The lid of a robot is lifted by an upright fin with hand openings. The fin is a 4 mm stainless 304 plate, 57 mm high and 374 mm long, and it needs a base that fixes it to the lid but lets it be taken off. Measure from the fin's rear end, along its middle.

- The fin touches the base at three legs: 0 to 106, 218 to 274 and 352 to 374 mm.
- M5 studs, 10 mm long, stand on the lid at 12, 246 and 362 mm, each 12 mm either side of the middle. They take dome nuts 8 mm across flats.
- Round antennas leave 65 mm of width at 178 mm. A camera guard begins at 378 mm.
- Load: 200 N, upward or sideways at the fin's top edge.
- Hosed down often, and bare hands touch it. 300 a year.

The fin has three separate legs, and one continuous base keeps them in line. I laser-cut it from 4 mm stainless 304, the fin's own grade and thickness, so the two weld together evenly.

The base is 374 mm long, like the fin, which stops it 4 mm short of the camera guard. It is 40 mm wide. That leaves 8 mm from the stud centres to the edge, and 12.5 mm from the antennas on each side. A dome nut's corner still stays about 5 mm from the fin, so there is room for the weld and for a socket.

Sideways, 200 N at 57 mm is 11.4 N m. The worst place is the front end, over the 22 mm leg. If that leg took all of it, the base there would see 11,400/58.7 = 194 MPa, just under the 205 MPa or so at which 304 yields. The base shares the moment between both sides of the fin, so the true stress is lower and it holds.

Six 5.5 mm holes take the M5 studs. The corners have 4 mm radii for the hands that reach past them. The laser leaves the top edges sharp enough to cut those hands, so the outline gets a 0.3 mm chamfer all round before the fin is welded on. The holes get none: the dome nuts cover their edges, and a chamfer would take 0.3 of the 1.25 mm that a nut's flats reach past the hole.

The part in CadQuery (millimetres):

```python
"""Fin foot. The fin's rear end is at x = -350, x runs forward, and z runs up from the lid."""

import cadquery as cq

SHEET = 4
CLEAR = {3: 3.4, 4: 4.5, 5: 5.5, 6: 6.6, 8: 9, 10: 11}  # ISO 273 medium
FIN_FROM = -350
FIN_TO = 24
FIN_FOOT_W = 40
FIN_STUDS = [(x, y) for x in (-338, -104, 12) for y in (12, -12)]
EDGE_BREAK = 0.3  # chamfer on the top edges that bare hands meet

result = (
    cq.Workplane("XY", origin=((FIN_FROM + FIN_TO) / 2, 0, 0))
    .box(FIN_TO - FIN_FROM, FIN_FOOT_W, SHEET, centered=(True, True, False))
    .edges("|Z")
    .fillet(4)
    .faces(">Z")
    .edges()
    .chamfer(EDGE_BREAK)  # not the holes, where the nuts sit
    .faces(">Z")
    .workplane(origin=(0, 0, 0))
    .pushPoints(FIN_STUDS)
    .hole(CLEAR[5])
)
```
